- Lifting propeller for a drone, 7 inches across, turning clockwise seen from above.
- Must give 22 N at 22,000 rpm from a motor that makes 0.33 N m at its peak.
- Datum: the motor's top face, a 13 mm flat that slopes away outside it.
- A 5 mm shaft stands 15.5 mm out of that face, plain for the first 6 mm and M5 above. A lock nut 7 mm high with an 11.8 mm flange clamps the hub, and the shaft must reach through it.
- Drive is by friction under the nut.
- Often replaced after crashes; flown outdoors.
- 600 a year.

Spin loads a blade far more than lift does. One weighs about 1.9 g with its centre 39 mm out, so at 22,000 rpm it pulls with some 390 N, against 7 N of thrust. I mould it in glass-filled nylon for strength and for stiffness at a tip only 0.7 mm thick.

Three blades share the thrust at about 4 inch pitch. The root is about 10 x 3.1 mm, some 22 mm² with its rounded nose and taper, so the pull makes 18 MPa there. The blade's middle rises 1.7 mm from root to tip, which puts its mass about 1.1 mm above the root's centre. So the pull bends it down with some 0.4 N m, about as much as lift bends it up, and the two nearly cancel. A 0.8 mm blend eases the corner at the hub. In a fast climb lift fades while the pull stays. With half the lift gone, some 0.2 N m is left on a root of about 7 mm³ section modulus, which adds 30 MPa to the 18. The corner raises that by about half, so I estimate 70 MPa, still to be tested.

The hub is 7.5 mm high, which leaves the nut its full thread. Three curved pockets from below keep its walls even, so that it cools without sinks. The bore is reamed to 5.05 mm to centre on the shaft.

CAD program (build123d, mm):

```python
"""Propeller CW."""

from math import hypot
from build123d import *

PROP_D, BLADES, HUB_D, HUB_H, HUB_BORE, HUB_DRAFT, ROOT_BLEND = 178, 3, 13.5, 7.5, 5.05, 1, 0.8
POCKET_R, POCKET_W, POCKET_ARC, POCKET_H = 4.6, 1.5, 70, 5.5  # cores the hub from below
NOSE_LAND, TAIL_LAND = 0.2, 0.5  # at the mould's parting, the first as a share of the thickness
AEROFOIL = (0.42, 0.58, 0.57)  # control heights of back and face over the mean line, as shares of the thickness
BLADE_ROWS = [  # radius, leading edge, trailing edge, their heights, thickness; the root is thick and lies in line with the blade's pull
    (4, 4, -5, 4.4, 4.4, 3.2),
    (10, 5.6, -5.8, 5.6, 3.7, 3),
    (16, 7.6, -7.2, 7.5, 1.5, 2.5),
    (23, 8.9, -8.2, 8.8, 0.5, 2),
    (31, 9.6, -8.6, 9, 0.5, 1.9),
    (40, 9.4, -8.4, 8.7, 1.3, 1.7),
    (50, 8.6, -7.6, 8.1, 2.5, 1.6),
    (60, 7.4, -6.4, 7.5, 3.7, 1.35),
    (70, 6.1, -5, 7.1, 4.5, 1.15),
    (78, 4.8, -3.9, 6.8, 5, 1),
    (84, 3.6, -2.9, 6.6, 5.3, 0.85),
    (PROP_D / 2, 1.8, -1.5, 6.4, 5.8, 0.7),
]


def camber_line(row, hand):
    """Control points of a blade's mean line, a parabola, trailing edge first."""
    _, lead, trail, lead_z, trail_z, _ = row
    chord = lead - trail
    control = (trail + 0.6 * chord, trail_z + 0.6 * (lead_z - trail_z) + 0.08 * chord)
    return [(hand * y, z) for y, z in ((trail, trail_z), control, (lead, lead_z))]


def blade_section(row, hand):
    """A round nose, the greatest thickness a third behind it, and a taper to the trailing edge."""
    tail, control, nose = map(Vector, camber_line(row, hand))
    mean = (nose, nose, nose + (control - nose) / 3, control, tail)
    heights = (*(share * row[-1] for share in (NOSE_LAND / 2, *AEROFOIL)), TAIL_LAND / 2)
    back, face = [[point + (0, side * height) for point, height in zip(mean, heights)] for side in (1, -1)]
    with BuildSketch(Plane.YZ.offset(row[0])) as section:
        with BuildLine():
            Bezier(*reversed(back))
            Line(back[0], face[0])
            Bezier(*face)
            Line(face[-1], back[-1])
        make_face()
    return section.sketch


def propeller_blank(hand):
    """As moulded, before its bore."""
    with BuildPart() as blade:
        loft([blade_section(row, hand) for row in BLADE_ROWS])
    with BuildPart() as prop:
        with BuildSketch():
            Circle(HUB_D / 2)
        extrude(amount=HUB_H, taper=HUB_DRAFT)
        with PolarLocations(0, BLADES):
            add(blade.part)
        on_hub = lambda point: abs(hypot(point.X, point.Y) - HUB_D / 2) < 0.2
        fillet([e for e in prop.edges().filter_by(GeomType.BSPLINE) if on_hub(e @ 0) and on_hub(e @ 1)], ROOT_BLEND)
        with BuildSketch():
            with BuildLine(mode=Mode.PRIVATE):
                path = CenterArc((0, 0), POCKET_R, (360 / BLADES - POCKET_ARC) / 2, POCKET_ARC)
            with PolarLocations(0, BLADES):
                SlotArc(path, POCKET_W)
        extrude(amount=POCKET_H, taper=HUB_DRAFT, mode=Mode.SUBTRACT)
    return prop.part


def make_propeller_ccw():
    with BuildPart() as prop:
        add(propeller_blank(1))
        Hole(HUB_BORE / 2)
    return prop.part


with BuildPart() as prop:
    add(make_propeller_ccw())
    mirror(about=Plane.XZ, mode=Mode.REPLACE)

result = prop.part
```
